- Where two leaning rotor cages meet at a drone's corner, this piece ties them together so that they can't twist apart.
- Both cages offer flat seats in one common plane, mirrored about the corner's centre line.
- M2.5 inserts in that plane: an upper pair 33 mm apart and a lower pair 19 mm apart, with 12.1 mm between the rows. One insert of each pair belongs to each cage.
- On each side, the cage rises beside its seat 4.8 mm outside the line through its two inserts.
- Worst load: one cage is snatched up, and at most 110 N passes across the joint in the seats' plane.
- Spray, mud and sun. 80 a year.

All four inserts lie in one plane, so a flat plate can do the work, loaded in its own plane, where it is stiffest. It is routed from 2 mm phenolic laminate.

The outline follows the inserts: a trapezoid 48.8 mm wide at the top and 23.8 mm at the bottom, 21.7 mm high, measured to sharp corners that are then rounded to 3 mm. The slanted sides run 4.5 mm outside the screw lines, which leaves 0.3 mm to the cages.

The stress is low. Across the middle, 110 N over 21.7 x 2 mm is 2.5 MPa in shear. Each cage's two screws take it all, 55 N apiece. They sit 14 mm apart, and the force acts 13 mm from their midpoint, so its turning adds 110 x 13 / 14 = 102 N to each. On the worse screw the two forces lie 60 degrees apart and make 138 N, which presses on the hole with 138 / (2.5 x 2) = 28 MPa. The laminate stands over 100 MPa. The holes are 3.1 mm for M2.5, since two printed cages set the pattern.

The model, in build123d:

```python
"""Gusset."""

import math
from build123d import *

PLATE = 2
COARSE = {2: 2.6, 2.5: 3.1, 3: 3.6}
TILT, ROTOR_X, ROTOR_Y, ROTOR_Z = 45, 112.5, 222.5, 183.5
GUSSET_U, GUSSET_SCREWS, GUSSET_EDGE, GUSSET_V = 89.5, (4, -10), 4.5, (12, -13)


def across(point):
    """The mirror image of a point in the diagonal of the right rear corner."""
    return Vector(point.Y, point.X, point.Z)


def corner_plane(point, x_dir, z_dir):
    return Plane((point + across(point)) / 2, x_dir, z_dir)


def flat(plane, point):
    """A point as it lies on a plane's sketch."""
    local = plane.to_local_coords(point)
    return local.X, local.Y


def both(points):
    """The points and their mirror images in the y axis, in one run."""
    return [*points, *[(-x, y) for x, y in reversed(points)]]


SLOPE = Pos(0, ROTOR_Y, ROTOR_Z) * Rot(TILT, 0, 0)
GUARD = Plane(SLOPE * Pos(ROTOR_X, 0, 0))  # the right guard of the rear side
SKEW = math.degrees(math.atan(math.sin(math.radians(TILT))))
GUSSET_SEAT = Pos(GUSSET_U, 0, 0) * Rot(0, -SKEW, 0)
GUSSET = corner_plane(GUARD.from_local_coords(GUSSET_SEAT.position), (1, -1, 0), (-1, -1, 1))


def screw_holes(points, thread=2.5, fit=COARSE):
    with Locations(*points):
        Circle(fit[thread] / 2, mode=Mode.SUBTRACT)


def outline(*points, mode=Mode.ADD):
    """A polygon through the points, whichever way they run."""
    turn = sum(a[0] * b[1] - a[1] * b[0] for a, b in zip(points, (*points[1:], points[0])))
    Polygon(*(points if turn > 0 else points[::-1]), align=None, mode=mode)


def on_seat(a, v):
    return flat(GUSSET, (Location(GUARD) * GUSSET_SEAT * Pos(a, v, 0)).position)

with BuildPart() as gusset:
    with BuildSketch() as plate:
        outline(*both([on_seat(-GUSSET_EDGE, v) for v in GUSSET_V]))
        fillet(plate.vertices(), 3)
        screw_holes(both([on_seat(0, v) for v in GUSSET_SCREWS]))
    extrude(amount=PLATE)

result = gusset.part
```
